Fingers must be kept away from the eccentric of a robot-held sander, which turns at 12,000 rpm under a 54 mm square body. Heights count down from that body's face, which has four M3 threads, 7.5 mm deep, on a 39 mm circle. The eccentric is 21 mm thick down to 4 mm, then 32, with 40 mm balance weights at 7 to 9.5 and 26.6 to 29. The pad's back, 52 mm across, lies at 32 mm and orbits by 1.25. The guard must bear 200 N from the side, resist dust and leave the lower weight reachable from below. We build 500 sanders a year.

For 500 round pieces a year I turn them from acetal rod, which needs no mould and won't scar the work if it touches.

The guard is 29 mm high and ends 3 mm above the pad's back. Inside it is 48 mm wide, 4 mm clear of the balance weights all round, and opens to 54 at the mouth, so that a hand tool has 7 mm round the lower one. Outside it flares from 53 to 67 mm. The wall is 2.7 mm at the neck, and 4.5 under the flutes at the mouth.

Fingertips set the width of the mouth. It is wider than the pad's back, and on the far side of the orbit the slot between them is √(2.25² + 3²) = 3.75 mm; ISO 13857 wants at least 2 mm behind such a slot, and the lower weight turns 5.6 mm behind it. A 60 mm mouth would give the tool more room, but a slot of √(5.25² + 3²) = 6 mm: that wants at least 10 mm behind it, and the weight would turn only some 5 mm behind.

A 3 mm web with a 29 mm eye takes four M3 screws. 200 N at the mouth tips it with 5.8 N·m, at most some 75 N on a screw. The eccentric's 32 mm part won't pass the eye, so the guard goes on first. There is a shallow groove round the neck, and eighteen flutes are milled in the skirt.

CAD program (CadQuery, mm):

```python
"""Shroud. The sander body's face, from which the heights count down, lies at z = -97; the mouth points to -z."""

import cadquery as cq

CLEAR = {3: 3.4, 4: 4.5, 5: 5.5, 6: 6.6, 8: 9}
CORNERS = (45, 135, 225, 315)
SANDER_END = -97
SHROUD_ROWS = [(33.5, -126), (33.5, -123), (30.5, -118), (29.5, -114), (29.5, -108), (27, -104), (26.5, SANDER_END)]
SHROUD_GROOVE, SHROUD_FLUTES = (57, -112, -110), (18, 2, 31.5)  # diameter, from z, to z; count, width, radius of their floor
SHROUD_ROOM, SHROUD_MOUTH, SHROUD_EYE, SHROUD_WEB, SHROUD_CIRCLE = 48, 54, 29, 3, 39  # the mouth keeps the slot over the pad under 4 mm, against fingertips


def section(outside, inside=()):
    """A half section about z. Both sides are (radius, z), listed upward."""
    return cq.Workplane("XZ").polyline([*outside, *reversed(inside)]).close()


def shroud_profile():
    web, mouth = SANDER_END - SHROUD_WEB, SHROUD_ROWS[0][1]
    return SHROUD_ROWS, [(SHROUD_MOUTH / 2, mouth), (SHROUD_ROOM / 2, mouth + 14), (SHROUD_ROOM / 2, web), (SHROUD_EYE / 2, web), (SHROUD_EYE / 2, SANDER_END)]


part = section(*shroud_profile()).revolve(360, (0, 0, 0), (0, 1, 0))

groove = (
    cq.Workplane("XY", origin=(0, 0, SHROUD_GROOVE[1]))
    .circle(SHROUD_ROWS[0][0])
    .circle(SHROUD_GROOVE[0] / 2)
    .extrude(SHROUD_GROOVE[2] - SHROUD_GROOVE[1])
)

count, width, floor = SHROUD_FLUTES
flutes = (
    cq.Workplane("XY", origin=(0, 0, SHROUD_GROOVE[1]))
    .polarArray(floor + 2 * width, 0, 360, count)
    .slot2D(4 * width, width)
    .extrude(SHROUD_ROWS[0][1] - SHROUD_GROOVE[1])
)

holes = (
    cq.Workplane("XY", origin=(0, 0, SANDER_END))
    .polarArray(SHROUD_CIRCLE / 2, CORNERS[0], 360, len(CORNERS))
    .circle(CLEAR[3] / 2)
    .extrude(-SHROUD_WEB)
)

result = part.cut(groove).cut(flutes).cut(holes)
```
